Oil for a spark erosion machine is pumped from one side of its iron bed to filters on the other. This part is the rigid line between the pump's stop valve and the filters' distribution block.

- Both ends enter parallel G3/4 female ports, threaded 17 mm deep. The ports face each other on one level axis, 564 mm apart from face to face.
- The block must come to rest with its filter connections level, so the joint has to be tight at a chosen angle.
- On the way the line passes through 50 mm holes in the bed's walls, and it is put in through them.
- Mineral oil, 50 l/min at 1.5 bar. The passages behind both ports are 19 mm wide; the line must not be narrower.
- Workshop air with oil mist, 10 to 35 °C.
- Quantity: 200 a year.

A straight steel pipe does this job: sawn to 592 mm, threaded at both ends and zinc plated. The length is the 564 mm between the ports plus 14 mm screwed into each.

The threads are tapered, R3/4, although the ports are parallel. A taper wedges tight over a range of angles, so the block can be stopped with its connections level; a pipe end sealing on a shoulder would fix the angle. The gauge plane lies 11 mm from the end, and the last 3 mm, about 1.7 turns, pull the joint tight in sealant.

The pipe measures 26.9 mm outside and 20.5 mm inside, wider than the 19 mm passages it joins. At 50 l/min the oil moves at 2.5 m/s (0.00083 m³/s / 0.00033 m²). The heavy wall is there for the threads: about 1.5 mm remains under them at the pipe's end. No coupling interrupts the pipe, so it slips through the 50 mm holes.

The model, in FreeCAD:

```python
"""Delivery pipe. Heavy pipe with a taper thread at both ends; the parallel end, for a hose, is not used here. It is drawn upright: z = 0 is one sawn end, 14 mm inside its port."""

import FreeCAD as App
import Part
from FreeCAD import Vector

G34 = 26.44
G12 = 20.96
G_ENGAGED = 14
PIPES = {G34: (26.9, 20.5), G12: (21.3, 14.9)}  # outside, bore
PIPE_THREAD = 20
TAPER, GAUGE_LENGTH = 16, {G34: 11, G12: 9.8}  # R3/4 and R1/2 of ISO 7-1, on the long side of their gauge: two turns of the wrench pull them tight, in anaerobic sealant
PUMP_X, PUMP_REACH = 420, 90
HEADER_X = -420
HEADER_L = 260
STOP_VALVE_L = 56
DELIVERY_L = PUMP_X - PUMP_REACH - STOP_VALVE_L - HEADER_X - HEADER_L / 2 + 2 * G_ENGAGED


def turned(points):
    """Revolves an outline of (diameter, z) about z."""
    outline = [Vector(d / 2, 0, z) for d, z in points]
    face = Part.Face(Part.makePolygon(outline + outline[:1]))
    return face.revolve(Vector(0, 0, 0), Vector(0, 0, 1), 360)


def taper_d(d, z):
    """A taper thread's major diameter, so far from the pipe's end."""
    return d + (z - GAUGE_LENGTH[d]) / TAPER


length = DELIVERY_L
d = G34
hose_end = False

outside, bore = PIPES[d]
run_out = [(d, PIPE_THREAD), (outside, PIPE_THREAD + 1)]  # past the gauge plane the crests are flat, and the flanks go on widening
taper = [(bore, 0), (taper_d(d, 1) - 2, 0), (taper_d(d, 1), 1), (d, GAUGE_LENGTH[d]), *run_out]
parallel = [(bore, 0), (d - 2, 0), (d, 1), *run_out]
pipe = turned([*taper, *[(across_it, length - z) for across_it, z in reversed(parallel if hose_end else taper)]])

result = pipe
Part.show(result)
```
